Lid for a submerged robot's dry box. Origin: box centre on its flat top; x right, y rear, z up.

- Box flange 244 × 121, corners R18; 3 mm gasket on a 223 × 100 rectangle. Holes for 3.5 mm screws at x ±33 and ±98, y ±55.9, and at (±117.4, 21.5).
- Pump motor, 42 × 70, hangs at the origin from a 74 mm plate at z 12: 47 × 2 O-ring, three screws on R31.3 from 90°.
- Pump duct: three screws on R43.5 from 30°, z 14.
- Circuit board: four 2.9 mm screws, 63 × 71, centred (66, 0.5), z −7.
- Nutted M12 sockets at (−56, −27.5) and (−58, 13.5).
- M12 × 1.5 charging socket, facing forward, at (−84, −47.5, 47).
- Floats above z 9 where |x| > 66 and y > −16; deck at z 63.
- 0.3 bar either way. 20,000 yearly.

So many seats at set heights call for one moulding. PC-ABS gives toughness and steady dimensions.

The plate is 3.5 thick. As a plain sheet, without ribs or openings, 0.3 bar would stress it to just under 20 MPa. A rib 5 high runs over the gasket, since the screws stand up to 80 apart and the lid must not bow between them. It ends 0.5 under the floats. A skirt round the box's flange locates the lid.

A round turret lifts the motor plate to z 12 and holds the O-ring's groove. Bosses carry duct and board. The lead sockets sit in shallow recesses for their own O-rings.

The charging socket needs a hollow tower, up to z 60, through which its leads drop into the box. A slide cores its boss, which is then tapped M12 × 1.5; a moulded thread would need an unscrewing core. The gate is on the front skirt, away from the seal face.

The part in build123d (millimetres):

```python
"""Box lid. Carries the pump on its turret, the board, the sockets of the two wet leads and the charging socket, for which bore is tapped M12 x 1.5.

The brief's origin lies at (0, 18.5, 139) here; the axes point the same ways.
"""

import math
from build123d import *

DRAFT = 0.7
SEAT_DRAFT = 0.55
WALL = 3.0
COVE, THIN_COVE, ROOT = 1.6, 1.2, 0.8  # inside corners of the mouldings: between two walls, at a thinner wall, and at the root of a rib
SUB = Mode.SUBTRACT
SCREW_CLEAR = 3.9
SCREW_PILOT = 2.8
SCREW_BOSS = 7.2
SMALL_PILOT = 2.3
SMALL_BOSS = 6.0
PUMP_Y = 18.5
BOX_HALF = 111.0
BOX_Y = (-31.0, 68.0)
BOX_TOP = 139.0
BOX_CORNER = 7.0
FLANGE_W = 11.0
LID_T = 3.5
LID_SCREW_OUT = 6.4
LID_SCREWS = [(x, y) for x in (-98, -33, 33, 98) for y in (BOX_Y[0] - LID_SCREW_OUT, BOX_Y[1] + LID_SCREW_OUT)] + [(s * (BOX_HALF + LID_SCREW_OUT), 40) for s in (1, -1)]
TURRET_D = 56.0
TURRET_Z = 151.0
CAP_SCREW_R = 31.3
CAP_ANGLES, DUCT_ANGLES, DUCT_SCREW_R, DUCT_SEAT = (90, 210, 330), (30, 150, 270), 43.5, 153.0
BOARD_AT = (66.0, 19.0)
BOARD_PITCH = (63.0, 71.0)
BOARD_Z = 132.0
LEADS_AT = [(-56.0, -9.0), (-58.0, 32.0)]
SOCKET_AT, SOCKET_BOSS, TOWER_HALF, TOWER_Y, TOWER_TOP = (-84.0, -29.0, 186.0), 21.0, 15.0, (-23.0, -1.0), 199.0
PANEL_HOLE, PANEL_SEAT_D, PANEL_SEAT_DEPTH = 12.3, 15.8, 1.15  # for M12 x 1.5 and a 12 x 1.5 O-ring
LID_TOP = BOX_TOP + LID_T
PUMP_D = 42.0


def lean(length, angle=DRAFT):
    return abs(length) * math.tan(math.radians(angle))


def polar(radius, angle, centre=(0, 0)):
    return centre[0] + radius * math.cos(math.radians(angle)), centre[1] + radius * math.sin(math.radians(angle))


def post(x, y, z0, z1, d, angle=DRAFT):
    """An upright boss or core pin, d across at z0 and drafted toward z1."""
    place = Plane((x, y, z0), x_dir=(0.6, 0.8, 0), z_dir=(0, 0, z1 - z0))
    return Solid.make_cone(d / 2, d / 2 - lean(z1 - z0, angle), abs(z1 - z0), place) if angle else Solid.make_cylinder(d / 2, abs(z1 - z0), place)


def pilot(x, y, z0, z1, d=SCREW_PILOT):
    """A cored hole for a tapping screw, with its mouth at z0."""
    return post(x, y, z0, z1, d + 0.1, SEAT_DRAFT)


def rounded(xs, ys, z, r=0.0, inset=0.0):
    """A level rectangle with round corners."""
    (x0, x1), (y0, y1) = sorted(xs), sorted(ys)
    wire = Wire.make_polygon([(x0 + inset, y0 + inset, z), (x1 - inset, y0 + inset, z), (x1 - inset, y1 - inset, z), (x0 + inset, y1 - inset, z)])
    return Face(wire).fillet_2d(r - inset, wire.vertices()).outer_wire() if r else wire


def block(xs, ys, z0, z1, r=0.0, angle=DRAFT):
    """An upright block that has its sizes at z0 and is drafted toward z1."""
    return Solid.make_loft([rounded(xs, ys, z0, r), rounded(xs, ys, z1, r, lean(z1 - z0, angle))], ruled=True)


def turned(*points, at=(0, 0)):
    """A section (radius, z), turned about an upright axis."""
    section = Face(Wire.make_polygon([(at[0] + 0.6 * r, at[1] + 0.8 * r, z) for r, z in points]))
    return Solid.revolve(section, 360, Axis((*at, 0), (0, 0, 1)))


def both(shape):
    """A feature of the right side, and its twin on the left."""
    return [shape, shape.mirror(Plane.YZ)]


def round_end(solid, radius, end=0):
    """An upright block or room, with the edge of its lowest face rounded, or of its highest (end -1)."""
    return solid.fillet(radius, solid.faces().sort_by(Axis.Z)[end].edges())


def box_plan(grow, z0, z1, angle=0.6):
    return block((-BOX_HALF - grow, BOX_HALF + grow), (BOX_Y[0] - grow, BOX_Y[1] + grow), z0, z1, BOX_CORNER + grow, angle)


def panel_hole(depth=5.0):
    """For a socket, with a seat for its O-ring under the round flange; z = 0 is the wet face."""
    return turned((0, -depth), (PANEL_HOLE / 2, -depth), (PANEL_HOLE / 2, -PANEL_SEAT_DEPTH), (PANEL_SEAT_D / 2, -PANEL_SEAT_DEPTH), (PANEL_SEAT_D / 2 + 0.1, 1), (0, 1))


def on_tower(depth=0.0):
    """The charging socket's place: it looks forward from under the deck's edge."""
    return Location(SOCKET_AT, (90, 0, 0)) * Location((0, 0, -depth))


def round_pump(r, angles):
    return [polar(r, a, (0, PUMP_Y)) for a in angles]


def board_screws():
    return [(BOARD_AT[0] + sx * BOARD_PITCH[0] / 2, BOARD_AT[1] + sy * BOARD_PITCH[1] / 2) for sx in (1, -1) for sy in (1, -1)]


def tower(inset=0.0):
    """Lifts the charging socket out of the wet bay; its foot reaches to the rib over the gasket."""
    xs = (SOCKET_AT[0] - TOWER_HALF + inset, SOCKET_AT[0] + TOWER_HALF - inset)
    foot = block(xs, (BOX_Y[0] + 0.5 + inset, TOWER_Y[0] + 8), BOX_TOP, LID_TOP + 5 - inset)
    shaft = block(xs, (TOWER_Y[0] + inset, TOWER_Y[1] - inset), BOX_TOP, TOWER_TOP - inset, 5 - inset, 1)
    return [round_end(shaft, WALL + ROOT - inset, -1), foot]


def socket_boss():
    return on_tower() * post(0, 0, 0, SOCKET_AT[1] - TOWER_Y[0] - WALL, SOCKET_BOSS, -1)


bore = 12.0

with BuildPart() as lid:
    add(round_end(box_plan(FLANGE_W + 2.6, BOX_TOP - 9, LID_TOP, 1), 2.5, -1))
    add(round_end(box_plan(FLANGE_W + 0.45, BOX_TOP - 9, BOX_TOP, 1), THIN_COVE, -1), mode=SUB)
    add(post(0, PUMP_Y, LID_TOP, TURRET_Z, TURRET_D + 0.2))
    fillet(lid.edges().filter_by(GeomType.CIRCLE).filter_by(lambda edge: edge.is_closed).sort_by(Axis.Z)[0], COVE)
    add(tower()[0])
    fillet(lid.edges(Select.NEW).filter_by(lambda edge: edge.center().Z > LID_TOP - 0.1), COVE)
    add([tower()[1], socket_boss()])
    add([post(*at, LID_TOP, TURRET_Z, SCREW_BOSS + 0.6) for at in round_pump(CAP_SCREW_R, CAP_ANGLES)])
    add([post(*at, DUCT_SEAT, LID_TOP, SCREW_BOSS + 0.2, -DRAFT) for at in round_pump(DUCT_SCREW_R, DUCT_ANGLES)])
    add([post(*at, BOX_TOP, BOARD_Z, SMALL_BOSS + 0.2) for at in board_screws()])
    fillet(lid.edges().filter_by(GeomType.CIRCLE).filter_by(lambda edge: edge.radius < 5 and edge.is_closed and BOX_TOP - 0.1 < edge.center().Z < LID_TOP + 0.1), ROOT)
    add(box_plan(1, LID_TOP, LID_TOP + 5) - box_plan(-1.2, LID_TOP - 1, LID_TOP + 6, -DRAFT))  # a rib over the gasket
    add(both(block((TURRET_D / 2 - 1, BOX_HALF), (PUMP_Y - 1.1, PUMP_Y + 1.1), LID_TOP, LID_TOP + 5)))
    add([round_end(post(0, PUMP_Y, BOX_TOP, TURRET_Z - LID_T, TURRET_D - 2 * LID_T), COVE, -1), post(0, PUMP_Y, TURRET_Z - LID_T, TURRET_Z, PUMP_D + 0.4), *tower(WALL)], mode=SUB)
    add(turned((23.35, TURRET_Z), (23.4, TURRET_Z - 1.5), (26, TURRET_Z - 1.5), (26.05, TURRET_Z), at=(0, PUMP_Y)), mode=SUB)  # for a 47 x 2 O-ring
    add([pilot(*at, TURRET_Z, TURRET_Z - 9.4) for at in round_pump(CAP_SCREW_R, CAP_ANGLES)], mode=SUB)
    add([pilot(*at, DUCT_SEAT, DUCT_SEAT - 11.7) for at in round_pump(DUCT_SCREW_R, DUCT_ANGLES)], mode=SUB)
    add([pilot(*at, BOARD_Z, BOARD_Z + 8.6, SMALL_PILOT) for at in board_screws()], mode=SUB)
    add([post(*at, BOX_TOP, LID_TOP, SCREW_CLEAR, 0) for at in LID_SCREWS] + [panel_hole().translate((*at, LID_TOP)) for at in LEADS_AT], mode=SUB)
    add([on_tower() * panel_hole(PANEL_SEAT_DEPTH + 0.3), on_tower() * post(0, 0, 0, -12, bore, 0)], mode=SUB)

result = lid.part
```
